Needed: the small half of a two-step gear in a servo gearbox. It turns freely on a fixed pin and carries a wheel that drives it. Heights are from the bush face it rests on.

- Pin: hardened, Ø2.00
- Wheel to be carried: steel, 0.9 mm thick, from 0.2 to 1.1 mm; it must not slip
- Driven wheel: brass, module 0.3, 48 teeth, shift −0.5, 20°, from 1.5 to 3.3 mm, on 9.0 mm centres; reduction 4:1
- Next gear on the same pin starts at 3.7 mm
- 68 mN m at stall, 3,100 rpm free, in grease
- The shop can't grind a 2 mm bore after hardening
- 50,000 a year

A 4:1 step into 48 teeth asks for 12. A shift of +0.5 avoids undercut and lifts the root to Ø3.15, so 0.56 mm of steel remains round the 2.03 bore.

The teeth are hobbed along the whole 3.6 mm length. At the lower end they are topped to Ø3.93 over 1.05 mm, and the wheel, broached to the same teeth, is pressed on there. The teeth key it, so the torque doesn't rest on friction, and the full teeth above act as its stop.

That press fit squeezes the thin rim. The bore is therefore opened from 2.03 to 2.2 under the wheel, which leaves 0.475 mm of steel there, the thinnest wall, and the pinion runs on the remaining 2.55 mm.

16MnCr5, case-hardened, resists wear at 3,100 rpm. The bore is reamed before hardening; the wheel's seat is ground last.

CAD program (CadQuery, mm):

```python
"""First pinion. The bore is relieved under the wheel, so that the press fit can't close it on the pin.
z = 0 is the pinion's lower end, drawn 0.05 above the bush face, in the middle of its play."""

from math import acos, cos, pi, radians, sin, tan
import cadquery as cq

PRESSURE_ANGLE, ROOT_FILLET = 20, 0.35  # the fillet in modules
PINION = (0.85, 0.01)
FIRST_PINION = (0.3, 12, 0.5, *PINION)
PIN_BORE_D = 2.03
PIN_RELIEF_D = 2.2
PRESS = 0.03
LEAD_IN = 0.2
END_PLAY = 0.2
FIRST_STUB_D = 3.9
GEAR_GAP, HUB_PROUD = 2 * END_PLAY, 0.15
FIRST_WHEEL_W = 0.9
SECOND_WHEEL_W = 1.8
FIRST_WHEEL_Z = -0.4
SECOND_WHEEL_Z = FIRST_WHEEL_Z + FIRST_WHEEL_W + GEAR_GAP
OUTPUT_Z = SECOND_WHEEL_Z + SECOND_WHEEL_W + GEAR_GAP
FIRST_PINION_Z, THIRD_PINION_Z = FIRST_WHEEL_Z - HUB_PROUD, OUTPUT_Z
FIRST_PINION_L, FIRST_STUB_L = THIRD_PINION_Z - END_PLAY / 4 - FIRST_PINION_Z, HUB_PROUD + FIRST_WHEEL_W


def polar(radius, angle):
    return cq.Vector(radius * cos(angle), radius * sin(angle), 0)


def tip_d(gear):
    module, teeth, shift, addendum, _ = gear
    return module * (teeth + 2 * shift + 2 * addendum)


def root_d(gear):
    module, teeth, shift, *_ = gear
    return module * (teeth + 2 * shift - 2.5)


def toothed(gear):
    """Involute outline with a tooth on +x."""
    module, teeth, shift, _, thinning = gear
    pressure = radians(PRESSURE_ANGLE)
    base, root = module * teeth / 2 * cos(pressure), root_d(gear) / 2
    tip = tip_d(gear) / 2
    thickness = module * (pi / 2 + 2 * shift * tan(pressure)) - thinning

    def half_angle(radius):
        roll = acos(min(base / radius, 1))
        return thickness / (module * teeth) + tan(pressure) - pressure - tan(roll) + roll

    def both_flanks(points):
        return points, [cq.Vector(p.x, -p.y, 0) for p in points]

    foot = max(base, root + ROOT_FILLET * module)
    radii = [foot + (tip - foot) * (k / 4) ** 1.5 for k in range(5)]
    flanks = both_flanks([polar(r, half_angle(r)) for r in radii])
    toe_angle = half_angle(foot) + ROOT_FILLET * module / root
    toes = both_flanks([polar(root, toe_angle), polar(1, toe_angle - pi / 2)])
    tooth = [
        cq.Edge.makeThreePointArc(flanks[0][-1], polar(tip, 0), flanks[1][-1]),
        cq.Edge.makeThreePointArc(
            polar(root, toe_angle), polar(root, pi / teeth), polar(root, 2 * pi / teeth - toe_angle)
        ),
    ]
    for flank, (toe, heading) in zip(flanks, toes):
        tooth.append(cq.Edge.makeSpline(flank))
        tooth.append(cq.Edge.makeTangentArc(toe, heading, flank[0]))
    edges = [
        edge.rotate(cq.Vector(0, 0, 0), cq.Vector(0, 0, 1), 360 / teeth * k)
        for k in range(teeth)
        for edge in tooth
    ]
    return cq.Workplane("XY").add(cq.Wire.assembleEdges(edges)).toPending()


def turned(*points):
    """Solid turned about the axis from the (diameter, height) pairs of its half section."""
    return (
        cq.Workplane("XZ")
        .polyline([(d / 2, z) for d, z in points])
        .close()
        .revolve(360, (0, 0), (0, 1))
    )


def wheel_seat(gear, stub_d, start, end):
    """What is taken off a pinion's teeth where its wheel sits, with a lead-in at start. The topped teeth key into the wheel, which stops against the full ones."""
    seat, outside, lead_in = stub_d + PRESS, 2 * tip_d(gear), LEAD_IN if end > start else -LEAD_IN
    return turned((seat - 2 * LEAD_IN, start), (outside, start), (outside, end), (seat, end), (seat, start + lead_in))


tips = tip_d(FIRST_PINION)
pinion = (
    toothed(FIRST_PINION)
    .extrude(FIRST_PINION_L)
    .cut(wheel_seat(FIRST_PINION, FIRST_STUB_D, 0, FIRST_STUB_L))
    .cut(turned((tips - 2 * LEAD_IN, FIRST_PINION_L), (tips + 2 * LEAD_IN, FIRST_PINION_L), (tips + 2 * LEAD_IN, FIRST_PINION_L - 2 * LEAD_IN)))
    .cut(cq.Workplane("XY").circle(PIN_BORE_D / 2).extrude(FIRST_PINION_L))
    .cut(cq.Workplane("XY").circle(PIN_RELIEF_D / 2).extrude(FIRST_STUB_L))
)

result = pinion
```
